This beam runs lengthwise under the overhanging end of a 30 t cart's deck. Measure x from the wheel bay's bulkhead, where it starts, and z down from the deck plates' underside.

It ends at the inner face of the cart's end plate, x 1254. At x 785 it is held from both sides by crosswise beams, 100 wide and 200 deep, with their tops at z 0. They tie it to the cart's side members. When wide loads are carried, these beams also pass 38 kNm of bending straight through it. The deck plates rest on its top. The bulkhead offers a face 218 deep.

Worst deck load: 5 t at the far end. Make 80 a year; they are painted with the frame.

The far end hangs 469 mm beyond the crosswise beams, so a 5 t foot there bends it with 49 × 0.469 = 23 kNm. The bending that passes through from side to side matters as much, and it sets the depth.

I use rectangular tube, 100 × 200 × 10, in S355. At 200 deep its top and bottom walls line up with those of the crosswise beams. Their 38 kNm becomes about 200 kN in each wall, or 200 MPa over 100 × 10, against a yield of 355. An open section would have no side wall to weld to on one side.

Lengthwise, the tube's modulus of about 255 cm³ leaves 90 MPa. The flat top carries the deck plates directly. The piece is one square saw cut at each end, 1254 long, with no holes.

The model, in CadQuery:

```python
"""End beam, centred on the origin with Z up: the bulkhead is at X = -627, the deck plates' underside at Z = 100."""

import cadquery as cq

LENGTH = 8400
SKIRT_T = 6
NOSE_X = LENGTH / 2
WHEEL_X = 2580
BAY = 330
BAY_T = 30
BAY_OUT = WHEEL_X + BAY + BAY_T
END_BEAM = (100, 200, 10)
END_BEAM_L = NOSE_X - SKIRT_T - BAY_OUT


def box_section(length, width, height, wall):
    outer = cq.Workplane("XY").box(length, width, height).edges("|X").fillet(2 * wall)
    inner = (
        cq.Workplane("XY")
        .box(length, width - 2 * wall, height - 2 * wall)
        .edges("|X")
        .fillet(wall)
    )
    return outer.cut(inner)


result = box_section(END_BEAM_L, *END_BEAM)
```
